A crate gripper's air cylinder hangs under one jaw's carrier plate by its rear end. Design the bracket between the two.

- Datum: the cylinder's axis. The carrier's flat underside lies 26 mm above it. The carrier is 80 mm wide and has countersunk M6 holes from above, 30 mm to each side.
- The cylinder's rear face has a centring collar, 30 mm in diameter and 4 mm long, and four M6 threads on a square of 32.5 mm.
- The cylinder pushes with 483 N and pulls with 415 N along its axis, at every grip.
- The cylinder's body reaches 23.5 mm below the axis. Crate contents pass close underneath, so every millimetre lower costs crate height.
- The bracket rides on the jaw, so it should be light.
- One per gripper, 20 grippers a year.

The force acts 26 mm under the carrier, so the bracket is levered off its seat with 483 × 26 = 12.6 N m. A plate 12 mm thick gives the two M6 screws a lever of 6 mm, which makes about 1.05 kN each. They run into threads 15 mm deep in the top edge, with 3 mm of metal on either side.

Aluminium 6061-T6 keeps the jaw light, and bending stays under 10 MPa. The plate is as wide as the carrier, 80 mm. Below the axis it stops at 27 mm, 3.5 mm under the cylinder, which leaves about 7 mm outside the lower holes.

A 30 mm bore takes the collar and centres the cylinder, so the four 6.6 mm holes only need to clamp. The outline and holes are milled in two set-ups, the edge is tapped in a jig, and the part is anodised.

CAD program (CadQuery, mm):

```python
"""Cylinder ear."""

import cadquery as cq

PITCH = {3: 0.5, 4: 0.7, 5: 0.8, 6: 1, 8: 1.25, 10: 1.5, 20: 2.5}
CLEAR = {3: 3.4, 4: 4.5, 5: 5.5, 6: 6.6, 8: 9, 10: 11}
LEAD_IN = 0.5
BLOCK_20_LONG = (30, 4.6, 44, 92.2, 65.2, 50, 32, 5, 6)
CARRIER_T = 12
CARRIER_W = 80
CARRIER_Z = -BLOCK_20_LONG[0] - CARRIER_T
JACK_TG = 32.5
JACK_COLLAR = (30, 18, 4)
JACK_Z = -68
EAR_T, EAR_DROP, EAR_HOLE_Y = 12, 27, 30


def ear_blank():
    """About the cylinder's axis."""
    top = CARRIER_Z - JACK_Z
    return (
        cq.Workplane("XY", origin=(0, 0, -EAR_DROP))
        .box(EAR_T, CARRIER_W, top + EAR_DROP, centered=(True, True, False))
        .faces(">Z")
        .workplane(origin=(0, 0, 0))
        .pushPoints([(0, -EAR_HOLE_Y), (0, EAR_HOLE_Y)])
        .cboreHole(6 - PITCH[6], 6, 15, depth=15 + 3 * PITCH[6])
    )


ear = (
    ear_blank()
    # A reamed or bored fit with its lead-in.
    .faces(">X")
    .workplane(origin=(0, 0, 0))
    .hole(JACK_COLLAR[0])
    .faces(">X")
    .edges("%CIRCLE")
    .chamfer(LEAD_IN)
    .faces(">X")
    .workplane(origin=(0, 0, 0))
    .rarray(JACK_TG, JACK_TG, 2, 2)
    .hole(CLEAR[6])
)

result = ear
```
